Under a foam drone wing, one carrier holds battery, boards and speed controller, clamps the wing from below and latches the camera pod. Datum: centreline, carrier's upper face, pod's rear face. Positions are sideways, aft (right is minus).

- M3 screws up into the wing's plate: ±34, 71 and ±40, 99. Into the rail clips: ±58.5, 4 and 20.
- Power board below: four pressed standoffs, 4.2 mm, on 41 × 49 mm about −31, 32.
- Battery below, 106 × 34 mm across 0, 83.5, held by two 12 mm straps.
- Cover's latch block: 2.2 mm screws at ±9.5, 105.3.
- Leads pass at 0, 28, in an opening of about 11 × 20 mm.
- On the pod's face: an M4 thumbscrew at −25.5, 20 down, and a contact block with a 5 × 9 mm spigot at 51, 25 down.
- Room: 126 mm wide, 110 mm aft.
- 15 N of equipment at 5 g. 300 a year.

Nearly everything here is a hole in one level face, and the rest lies in one upright face. That is a sheet part with a single bend. I take 1 mm 5052-H32, laser-cut, which folds over a 1 mm inner radius without cracking. No tool has to be paid for.

The level part is 124 mm wide and ends 109 mm aft, inside the room given. The bend takes up the front edge, but the first clip screws sit only 4 mm behind it. So the fold is 88 mm wide, and a flat ear runs forward on each side to reach those screws, with rounded reliefs at the ends of the bend.

The front lip drops in two tabs and is cut away between them to save weight. One has a 4.5 mm hole for the thumbscrew, the other a 5.2 × 9.2 mm window that locates the contact block.

Four slots of 15 × 2 mm let the straps pass just ahead of and behind the battery. The lead opening has 3 mm corners, so that rubber edging can follow it.

CAD program (build123d, mm):

```python
"""Tray. x runs left, y aft and z up from the drone's own origin at its nose; the brief's datum lies at (0, 146, -8)."""

from build123d import *

CROSS_Y = 158
POD_END = 146
BELLY_R = 10
STRAP_W = 12
SADDLE_X = 51
CLIP_X = 58.5
CLIP_SCREWS = 16
LATCH_X = -25.5
LATCH_Z = -28
THUMB_HOLE = 4.5
TRIGGER_Z = -33
TRIGGER_SPIGOT = (5, 9, 1.5)
TRIGGER_TAB = (11, 15)
POSTS = [(34, 217), (40, 245)]
SEAT_Z, TRAY_T, TRAY_R, TRAY_HALF, TRAY_END = -8, 1, 1, 62, 255
FLANGE_HALF, FLANGE_Z, FLANGE_TAB = 44, -15, 7
KEEPER_SCREWS = (9.5, 251.3)
BATTERY_ROOM = 36
BATTERY_Y = 229.5
BATTERY_STRAP_X = 20
LEAD_WINDOW = (0, 174, 11, 20)
WINDOW_R = 3
POWER_AT = (-31, 178)
POWER_HOLES = (41, 49)
SIDES = (1, -1)  # left, right
TRAY_Z = SEAT_Z - TRAY_T
CLIP_PLACES = [(side * CLIP_X, CROSS_Y + end * CLIP_SCREWS / 2) for side in SIDES for end in SIDES]
POST_PLACES = [(side * x, y) for x, y in POSTS for side in SIDES]
STANDOFF_PLACES = [(POWER_AT[0] + a * POWER_HOLES[0] / 2, POWER_AT[1] + b * POWER_HOLES[1] / 2) for a in SIDES for b in SIDES]
KEEPER_PLACES = [(side * KEEPER_SCREWS[0], KEEPER_SCREWS[1]) for side in SIDES]
BEND_Y = POD_END + TRAY_T + TRAY_R  # where the flat of the tray begins
TRAY_WINDOWS = [LEAD_WINDOW, *((side * 44, BATTERY_Y + 3, 26, 14) for side in SIDES)]  # x, y, width, length


def both_sides(points):
    return [*points, *((-x, y) for x, y in reversed(points) if x)]


def across(y):
    """A sketch plane across the aircraft at a station: x stays x, and its y is the height."""
    return Plane.XZ.offset(-y)


def tray_flat():
    """The tray from above, behind its bend; two ears reach forward under the rails' clips."""
    relief, ear = BEND_Y + 2.5, POD_END + 0.3
    edge = [(FLANGE_HALF, BEND_Y), (FLANGE_HALF, relief), (FLANGE_HALF + 3, relief), (FLANGE_HALF + 3, ear), (TRAY_HALF, ear), (TRAY_HALF, TRAY_END - BELLY_R), (TRAY_HALF - BELLY_R, TRAY_END)]
    with BuildSketch() as flat:
        Polygon(*both_sides(edge), align=None)
        fillet([v for v in flat.vertices() if abs(v.Y - relief) < 0.01], 1)
        fillet([v for v in flat.vertices() if v.Y < BEND_Y - 1 or v.Y > relief + 1], 2)
        for x, y, width, length in TRAY_WINDOWS:
            with Locations((x, y)):
                RectangleRounded(width, length, WINDOW_R, mode=Mode.SUBTRACT)
        with Locations((0, BATTERY_Y)):
            with GridLocations(2 * BATTERY_STRAP_X, BATTERY_ROOM + 2, 2, 2):
                SlotOverall(STRAP_W + 3, 2, mode=Mode.SUBTRACT)
        for places, d in ((POST_PLACES + CLIP_PLACES, 3.4), (STANDOFF_PLACES, 4.2), (KEEPER_PLACES, 2.5)):
            with Locations(*places):
                Circle(d / 2, mode=Mode.SUBTRACT)
    return flat.sketch


def flange_flat():
    """The tray's front lip, seen along the aircraft. One tab keeps the pod from sliding off the rails, the other carries the trigger's pins."""
    top, tip, foot = TRAY_Z - TRAY_R, LATCH_Z - FLANGE_TAB, FLANGE_HALF + LATCH_X
    (inner, low), (outer, high) = ((SADDLE_X + side * TRIGGER_TAB[0] / 2, TRIGGER_Z + side * TRIGGER_TAB[1] / 2) for side in (-1, 1))
    with BuildSketch() as flat:
        Polygon((-FLANGE_HALF, top), (-FLANGE_HALF, FLANGE_Z), (LATCH_X - FLANGE_TAB, tip), (LATCH_X + FLANGE_TAB, tip), (LATCH_X + foot, FLANGE_Z),
                (inner + TRIGGER_Z - FLANGE_Z, FLANGE_Z), (inner, TRIGGER_Z), (inner, low), (outer, low), (outer, high), (FLANGE_HALF, FLANGE_Z), (FLANGE_HALF, top), align=None)
        fillet([v for v in flat.vertices() if v.Y < top - 1], 3)
        with Locations((LATCH_X, LATCH_Z)):
            Circle(THUMB_HOLE / 2, mode=Mode.SUBTRACT)
        with Locations((SADDLE_X, TRIGGER_Z)):
            Rectangle(TRIGGER_SPIGOT[0] + 0.2, TRIGGER_SPIGOT[1] + 0.2, mode=Mode.SUBTRACT)
    return flat.sketch


with BuildPart() as tray:
    extrude(Pos(0, 0, TRAY_Z) * tray_flat(), amount=TRAY_T, dir=(0, 0, 1))
    with BuildSketch(Plane.YZ):
        with Locations((BEND_Y, TRAY_Z - TRAY_R)):
            Circle(TRAY_R + TRAY_T)
            Circle(TRAY_R, mode=Mode.SUBTRACT)
            Rectangle(5, 5, align=(Align.MAX, Align.MIN), mode=Mode.INTERSECT)
    extrude(amount=FLANGE_HALF, both=True)
    extrude(across(POD_END) * flange_flat(), amount=TRAY_T, dir=(0, 1, 0))

result = tray.part
```
